- Low rail between two legs of a table. It also carries the lower hinge of a swing-out gate and one end of a cross stretcher.
- Datum: mid-span, on the centre plane of the legs' mortises, at mid-height. x points towards the hinge, y outwards.
- Leg faces are 666 mm apart. Mortises are 36 mm high and 12 mm wide, with mouths chamfered 2 mm; the one at +x is 35 mm deep, the other 30 mm.
- The cross stretcher arrives at x = 0 with its shoulder at y = -17. Its tenon is 35.8 mm wide along x, 11.8 mm high and 21 mm long.
- The hinge flap lies at y = 13. Its 5 mm screws enter 27 mm, at x = 105 (9 mm above and below centre) and x = 83 (on centre).
- Estimated worst pull on one screw, from a 200 N kick at the gate's foot: 300 N.
- 1,000 needed a year, for dry rooms.

The flap and the cross stretcher's shoulder lie 30 mm apart, which sets the thickness. I take pine 30 x 42 mm, on edge. The height covers the legs' 36 mm mortises and their chamfers.

The tenons are 35.8 x 11.8 mm and offset 2 mm outwards. One is 29 mm long and the other 34 mm, to use the deeper mortise. If the rail is turned end for end, the long tenon bottoms and the shoulder stays open, so the hinge cannot end up at the wrong leg.

The cross stretcher's mortise is 22 mm deep and leaves 8 mm behind it, with 15 mm of wood above and below. Three 3.3 mm pilots go 27 mm deep, so the screws get nearly the full thickness without breaking through. At an estimated 300 N against a working load of about 400 N, the margin is modest and needs a test.

The part in CadQuery (millimetres):

```python
"""Side stretcher. The origin is at mid-thickness, 2 mm inwards of the brief's datum, and +Y points inwards."""

import cadquery as cq

FRAME_Y = 770
LEG_W = 52
RAIL_T, RAIL_H, RAIL_R = 30, 42, 3
SIDE_SPAN = FRAME_Y - 2 * LEG_W
MORTISE_W, MORTISE_DEPTH, CROSS_DEPTH, MOUTH_CHAMFER = 12, 30, 22, 2
RAIL_MORTISE_L = 36
GLUE_FIT, GLUE_ROOM, ROOT_R = 0.2, 1, 2  # the fillet at a tenon's root lies in the chamfer
TENON_OUT = 2
LEFT_LEG_DEPTH = 35  # the side stretcher's tenon is longer at the hinge's end, so it can't be turned end for end
TENON_T = MORTISE_W - GLUE_FIT
TENON_L = MORTISE_DEPTH - GLUE_ROOM
RAIL_TENON_H = RAIL_MORTISE_L - GLUE_FIT
PILOT_D = 3.3
FRAME_PILOT_DEPTH = 27
GATE_HINGE_HOLES = [(15, -9), (15, 9), (37, 0)]
GATE_Y = 120
STRETCHER_PILOTS = [(GATE_Y - x, z) for x, z in GATE_HINGE_HOLES]


def rail(span, tenon_l=TENON_L, height=RAIL_H, tenon_h=RAIL_TENON_H, out=0, tenon_t=TENON_T, longer=0):
    """A rail along X with a four-shouldered tenon on each end, that at +X so much longer; +Y is its inner face."""
    tenons = (
        cq.Workplane("YZ", origin=(-span / 2 - tenon_l, -out, 0))
        .slot2D(tenon_h, tenon_t, 90)
        .extrude(span + 2 * tenon_l + longer)
    )
    # the tenons' roots lie within the flat of the shoulders
    x, y, z = span / 2 + 1, RAIL_T / 2 - RAIL_R, height / 2 - RAIL_R
    return (
        cq.Workplane("XY")
        .box(span, RAIL_T, height)
        .edges("|X")
        .fillet(RAIL_R)
        .union(tenons)
        .edges(cq.selectors.BoxSelector((-x, -y, -z), (x, y, z)))
        .fillet(ROOT_R)
    )


mortise = (
    cq.Workplane("XZ", origin=(0, RAIL_T / 2, 0))
    .slot2D(RAIL_MORTISE_L, MORTISE_W)
    .extrude(CROSS_DEPTH)
)
mouth = cq.selectors.BoxSelector(
    (-RAIL_MORTISE_L / 2 - 1, RAIL_T / 2 - 1, -MORTISE_W / 2 - 1),
    (RAIL_MORTISE_L / 2 + 1, RAIL_T / 2 + 1, MORTISE_W / 2 + 1),
)

result = (
    rail(SIDE_SPAN, out=TENON_OUT, longer=LEFT_LEG_DEPTH - MORTISE_DEPTH)
    .cut(mortise)
    .edges(mouth)
    .chamfer(MOUTH_CHAMFER)
    .copyWorkplane(cq.Workplane("XZ", origin=(0, -RAIL_T / 2, 0)))
    .pushPoints(STRETCHER_PILOTS)
    .hole(PILOT_D, FRAME_PILOT_DEPTH)
)
```
